The underside of a drone's stabiliser, 2,006 mm in span, needs a skin over a symmetric aerofoil of 400 mm chord and about 50 thickness, ending 7 mm ahead of the elevator's hinge, which lies 305 mm behind the leading edge. Measured from leading edge and centreline, supports touch it at 85 and 210 mm aft, each 30 wide, and at 140 and 278, each 4 wide; the one at 210 breaks off at the servos, between ribs 540 and 665 mm to each side; two servos with their cradles go in from below at 167 to 261 aft, from 553 to 626 mm right and 574 to 647 left, with links running back to the hinge; and hinge screws need a driver's way in at 270 aft, 300 and 945 mm to each side. Air pressure reaches about 0.8 kPa, with sun and rain; 60 a year.

Mass in the tail has to be balanced in the nose, so the skin is only 0.8 mm thick. The supports make that possible: between them no flat strip is wider than about 55 mm, and the nose ahead of them is stiff by its curve.

I form it from ASA, which stands sunlight. The half section opens toward the chord line, so the whole span lifts off one tool, with no joint across it. It stops just short of the chord line, to leave a glue gap to the upper skin.

The router cuts two servo hatches of 94 x 73 mm with 6 mm corners. From each a slot 20 mm wide runs back through the rear edge for the moving link. Four 10 mm holes let a driver reach the hinge screws, so the elevator comes off with the skin in place. The rear edge ends 298 mm aft, 7 mm clear of the hinge line.

CAD program (build123d, mm):

```python
"""Stab lower skin. x runs aft, with the leading edge at 4050; y runs right from the centreline, and z up from the chord line."""

import math
from bisect import bisect
from build123d import *

LOWER = -1
BOND = 0.15  # glue line
EDGE = 1
BOOM_Y = 1030
TAIL_WALL, TAIL_R = 0.8, 13  # skin, and the nose radius of elevator and rudders
STAB_LE = 4050
STAB_CHORD = 400
STAB_HALF = 1003
ELEVATOR_X = 4355
CONTROL_GAP = 7
ELEVATOR_EYES, ELEVATOR_HORNS = (-945, -300, 300, 945), (-600, 600)
COVE = 20
EYE_REACH = 25
SERVO_WINDOW = (-138, -44, -47, 26)
Z = Vector(0, 0, 1)


def on(at, z_dir, x_dir=None):
    """A place with its z axis along z_dir."""
    return Plane(origin=at, x_dir=x_dir, z_dir=z_dir).location


def block(x0, x1, y0, y1, z0, z1, mode=Mode.ADD):
    with Locations(((x0 + x1) / 2, (y0 + y1) / 2, (z0 + z1) / 2)):
        Box(abs(x1 - x0), abs(y1 - y0), abs(z1 - z0), mode=mode)


def patch(x0, x1, y0, y1, r=0, mode=Mode.ADD):
    with Locations(((x0 + x1) / 2, (y0 + y1) / 2)):
        RectangleRounded(abs(x1 - x0), abs(y1 - y0), r, mode=mode) if r else Rectangle(abs(x1 - x0), abs(y1 - y0), mode=mode)


def facing_up(wire):
    face = Face(wire)
    return face if face.normal_at().Z > 0 else -face


def trim(waste, plane=Plane.XY):
    """Routs a sketch out of a formed skin, along the plane's normal."""
    extrude([plane * f for f in waste.faces()], amount=1000, both=True, mode=Mode.SUBTRACT)


def fullness(u):
    """Half thickness of a four-digit NACA section of thickness 1, at the share u of its chord."""
    return 5 * (0.2969 * math.sqrt(u) - 0.126 * u - 0.3516 * u**2 + 0.2843 * u**3 - 0.1036 * u**4)


def row_at(rows, y):
    k = min(max(bisect([row[0] for row in rows], y) - 1, 0), len(rows) - 2)
    t = (y - rows[k][0]) / (rows[k + 1][0] - rows[k][0])
    return tuple(a + (b - a) * t for a, b in zip(rows[k], rows[k + 1]))


def foil_point(row, u, face, depth=0):
    """x and z on the UPPER or LOWER face, that depth under the skin."""
    _, nose, chord, thick, camber, flare = row

    def skin(root):
        u = root * root
        h = thick * fullness(u) + EDGE * u
        return nose + chord * u + 0.05 * h * (1 - u) - flare * max(1 - 4 * u, 0) ** 2, 4 * camber * u * (1 - u) + face * h

    (x, z), (x1, z1) = skin(math.sqrt(u)), skin(math.sqrt(u) + 1e-5)
    step = face * math.hypot(x1 - x, z1 - z)
    return x + depth * (z1 - z) / step, z - depth * (x1 - x) / step


def foil_curve(row, face, depth, end=1.0, start=0):
    points = [foil_point(row, end * (k / 20) ** 2, face, depth) for k in range(start, 21)]
    return [Vector(x, row[0], z) for x, z in points]


def spline(points):
    return Edge.make_spline(points, parameters=list(range(len(points))))


def closed_below(edges, first, last, face, drop):
    """Closes an outline, with draft, on the far side of the chord."""
    points = [last, Vector(last.X + 0.1 * drop, last.Y, -face * drop), Vector(first.X - 0.05 * drop, first.Y, -face * drop), first]
    return Wire([*edges, *(Edge.make_line(a, b) for a, b in zip(points, points[1:]))])


def span_of(rows, y0, y1):
    return [row_at(rows, y0), *(row for row in rows if y0 + 1 < row[0] < y1 - 1), row_at(rows, y1)]


def foil_half(rows, face, depth, y0, y1):
    curves = [foil_curve(row, face, depth) for row in span_of(rows, y0, y1)]
    return Solid.make_loft([closed_below([spline(c)], c[0], c[-1], face, 12) for c in curves], True)


def foil_skin(rows, face, wall, y0, y1, x0=0, x1=5000):
    """Adds one face's skin between two stations."""
    add(foil_half(rows, face, 0, y0, y1))
    block(x0, x1, y0 - 1, y1 + 1, face * BOND / 2, face * 200, Mode.INTERSECT)
    add(foil_half(rows, face, wall, y0 - 5, y1 + 5), mode=Mode.SUBTRACT)


def tail_row(station, nose, edge, hinge):
    """A symmetric section that is as thick at its hinge as the control surface's nose."""
    u = (hinge - nose) / (edge - nose)
    return station, nose, edge - nose, (TAIL_R - EDGE * u) / fullness(u), 0, 0


STAB = [tail_row(y, STAB_LE, STAB_LE + STAB_CHORD, ELEVATOR_X) for y in (-BOOM_Y, BOOM_Y)]


def in_plan(place):
    """A place's shadow on the xy plane, for a sketch that faces up or down as the place does."""
    plane = Plane(place)
    return on((plane.origin.X, plane.origin.Y, 0), Z * math.copysign(1, plane.z_dir.Z), (plane.x_dir.X, plane.x_dir.Y, 0))


def servo_window(place):
    """The servo's hatch, and the slot that its link leaves by."""
    with BuildSketch() as opening:
        patch(*SERVO_WINDOW, 6)
        patch(SERVO_WINDOW[1] - 10, 12, -5, 15)
    return [facing_up(in_plan(place) * face.outer_wire()) for face in opening.faces()]


def eye_ports(hinge, eyes, depth):
    """A driver's way to the screws of the hinge eyes."""
    with Locations(*(tuple((hinge * Pos(COVE_X, y, -depth)).position)[:2] for y in eyes)):
        Circle(5)


def stab_waste():
    with BuildSketch() as waste:
        for y in ELEVATOR_HORNS:
            add(servo_window(Pos(ELEVATOR_X, y)))
        eye_ports(Pos(ELEVATOR_X, 0), ELEVATOR_EYES, 0)
    return waste.sketch


COVE_X = -EYE_REACH - COVE / 2

with BuildPart() as skin:
    foil_skin(STAB, LOWER, TAIL_WALL, -STAB_HALF, STAB_HALF, x1=ELEVATOR_X - CONTROL_GAP)
    trim(stab_waste())

result = skin.part
```
